Middle housing of a servo motor. It holds the stator, joins two end shields and sheds the winding's heat. Stations in mm from its front face, angles from the top.

- Length 205; front flange 115 square.
- Steel stator, 100.2 outside, from 32 to 162, entered from the front. Hold 26 N m from −20 to 140 °C. Winding heads are 95.8 across.
- A 4 mm pin guides the stator: station 36, 90°, tip at radius 48.7.
- Shield registers 99.96 (front) and 97.96 (rear), 7 long; four M4 screws per end, 33 above or below and 51 beside the axis, reaching up to 10.5 in.
- Power box on top, centred at 179.5: foot 41 square, 57 above the axis, four M3 on a 31 square, O-ring 35 × 1.5. Lead grommet 13 at 185; M4 earth screw at 171.
- Rating plate 76 × 42, centred at 50.5, 90°.
- Other lengths will follow. 3,000 a year.

Several lengths from one tool point to an extruded profile, sawn to 205 mm. I choose 6063-T6 for its heat flow and clean extrusion.

The stator is held by shrinking alone. A 100 mm bore under the 100.2 mm stack grips by 0.2 mm. Aluminium gains 0.00114 mm/K on it, so 0.06 mm remains at 140 °C. Heated to 180 °C, the bore opens by 0.37 mm and the stack drops in. The wall has no hollow chambers and is about 6 mm at its thinnest, because it carries this grip as hoop stress.

The profile is drawn with a 95 mm hole and bored in one holding, so both registers share an axis. Behind station 162 the bore is 98 mm: the step stops the stack, and the winding head still clears.

Four pads, 74 mm wide, bring the round core out to 115 mm. They give depth for the M4 threads and flat ground for the plate and for the box's milled seat. The plate also covers the pin's hole.

CAD program (CadQuery, mm):

```python
"""Body. Its front face lies at z = 0; Z points to the rear and X up.

BODY_AT, STACK_AT, BOX_AT and the pin's z count from the motor's flange face, 10 mm ahead of this part's front face.
"""

from math import cos, hypot, radians, sin
import cadquery as cq

LEAD_IN = 0.5
DOWEL_PRESS = 0.02
CORD, GROOVE_W, GROOVE_DEPTH = 1.5, 2, 1.15  # housing O-rings
M3_D, M3_CORE = 3, 2.5
M4_D, M4_CORE = 4, 3.3
FRAME = 115
FLANGE_T = 10
TIE_X = 33
TIE_Y = 51
TIE_THREAD = 12.5
TIE_DRILL = 15
BODY_AT, BODY_L = FLANGE_T, 205
CORE_D, PAD_W, PAD_ROOT_R = 112, 74, 3
FLUTES, FLUTE_W, FLUTE_DEPTH = (27.8, 33.3), 3.4, 2.5
STATOR_BORE, REAR_BORE = 100, 98
LEAD_HOLE_D, LEAD_HOLE_X, EARTH_X = 13, 5.5, -8.5  # from the middle of the power box
BOX_SEAT_W, BOX_SEAT_DEPTH, BOX_SEAL_D = 41.6, 0.5, 35  # milled, and masked from the paint, for the earth lug and the power box
SLOTS = 18
SHEET_T = 0.5
SHEETS = 260
SLOT_PITCH = 360 / SLOTS
STACK_AT, STACK_L = 42, SHEETS * SHEET_T
STATOR_PIN_D, STATOR_PIN_Z = 4, STACK_AT + 4  # a pin that is fitted first, and clocks a stack by its notch as it goes in
GUIDE_ANGLE = 4.5 * SLOT_PITCH  # behind a tooth, where the yoke carries least flux
BOX_AT = 189.5
FOOT_PITCH = 31
BOX_CORNER = 4
FOOT_THREAD = 6.2
FOOT_DRILL = 7.5


def polar(r, angle):
    return r * cos(radians(angle)), r * sin(radians(angle))


TIE_PLACES = [(TIE_X, TIE_Y), (-TIE_X, TIE_Y), (-TIE_X, -TIE_Y), (TIE_X, -TIE_Y)]


def cut_inside(contour):
    """What a boring bar takes away inside a contour of (diameter, z)."""
    points = [(d / 2, z) for d, z in contour]
    points += [(0, contour[-1][1]), (0, contour[0][1])]
    return cq.Workplane("XZ").polyline(points).close().revolve(360, (0, 0, 0), (0, 1, 0))


def radial(r, angle, z):
    """The workplane that looks outward at that radius and angle; its X runs along the axis."""
    return cq.Workplane(cq.Plane(origin=(*polar(r, angle), z), xDir=(0, 0, 1), normal=(*polar(1, angle), 0)))


STATOR_SEAT_L = STACK_AT + STACK_L - BODY_AT
BOX_Z = BOX_AT - BODY_AT
BOX_SEAT = radial(FRAME / 2 - BOX_SEAT_DEPTH, 0, BOX_Z)
BOX_SEAL_R = (BOX_SEAL_D + CORD) / 2


def extrusion():
    """The extruded profile: a round core with four fluted pads. The wall is solid all round, as it carries the shrink fit."""
    profile = (
        cq.Workplane("XY")
        .circle(CORE_D / 2)
        .extrude(BODY_L)
        .union(cq.Workplane("XY").rect(FRAME, PAD_W).extrude(BODY_L))
        .union(cq.Workplane("XY").rect(PAD_W, FRAME).extrude(BODY_L))
        .edges("|Z")
        .filter(lambda e: hypot(e.Center().x, e.Center().y) < CORE_D / 2 + 0.1)
        .fillet(PAD_ROOT_R)
    )
    flutes = (
        cq.Workplane("XY")
        .pushPoints([(FRAME / 2, side * y) for y in FLUTES for side in (1, -1)])
        .box(2 * FLUTE_DEPTH, FLUTE_W, BODY_L, centered=(True, True, False))
        .edges("|Z")
        .fillet(0.8)
    )
    for angle in (0, 90, 180, 270):
        profile = profile.cut(flutes.rotate((0, 0, 0), (0, 0, 1), angle))
    return (
        profile.edges("|Z")
        .filter(lambda e: max(abs(e.Center().x), abs(e.Center().y)) > FRAME / 2 - 0.01)
        .fillet(0.5)
    )


body = extrusion().cut(
    cut_inside([(STATOR_BORE + 2 * LEAD_IN, 0), (STATOR_BORE, LEAD_IN), (STATOR_BORE, STATOR_SEAT_L), (REAR_BORE, STATOR_SEAT_L),
                (REAR_BORE, BODY_L - LEAD_IN), (REAR_BORE + 2 * LEAD_IN, BODY_L)])
)

# tie screws, front and rear
for z, outward in ((0, -1), (BODY_L, 1)):
    end_face = cq.Workplane(cq.Plane(origin=(0, 0, z), xDir=(1, 0, 0), normal=(0, 0, outward)))
    body = body.copyWorkplane(end_face).pushPoints(TIE_PLACES).cboreHole(M4_CORE, M4_D, TIE_THREAD, TIE_DRILL)

# seat of the power box
body = body.cut(
    BOX_SEAT.rect(BOX_SEAT_W, BOX_SEAT_W).extrude(BOX_SEAT_DEPTH).edges("|X").fillet(BOX_CORNER)
)
body = (
    body.copyWorkplane(BOX_SEAT)
    .circle(BOX_SEAL_R + GROOVE_W / 2)
    .circle(BOX_SEAL_R - GROOVE_W / 2)
    .cutBlind(-GROOVE_DEPTH)
)
body = (
    body.copyWorkplane(BOX_SEAT)
    .rarray(FOOT_PITCH, FOOT_PITCH, 2, 2)
    .cboreHole(M3_CORE, M3_D, FOOT_THREAD, FOOT_DRILL)
)
body = body.copyWorkplane(BOX_SEAT).pushPoints([(LEAD_HOLE_X, 0)]).hole(LEAD_HOLE_D, 15)
body = body.copyWorkplane(BOX_SEAT).pushPoints([(EARTH_X, 0)]).hole(M4_D, 15)

body = (
    body.copyWorkplane(radial(FRAME / 2, GUIDE_ANGLE, STATOR_PIN_Z - BODY_AT))
    .pushPoints([(0, 0)])
    .hole(STATOR_PIN_D - DOWEL_PRESS, 15)  # for the stator's pin; the rating plate seals it
)

result = body
```
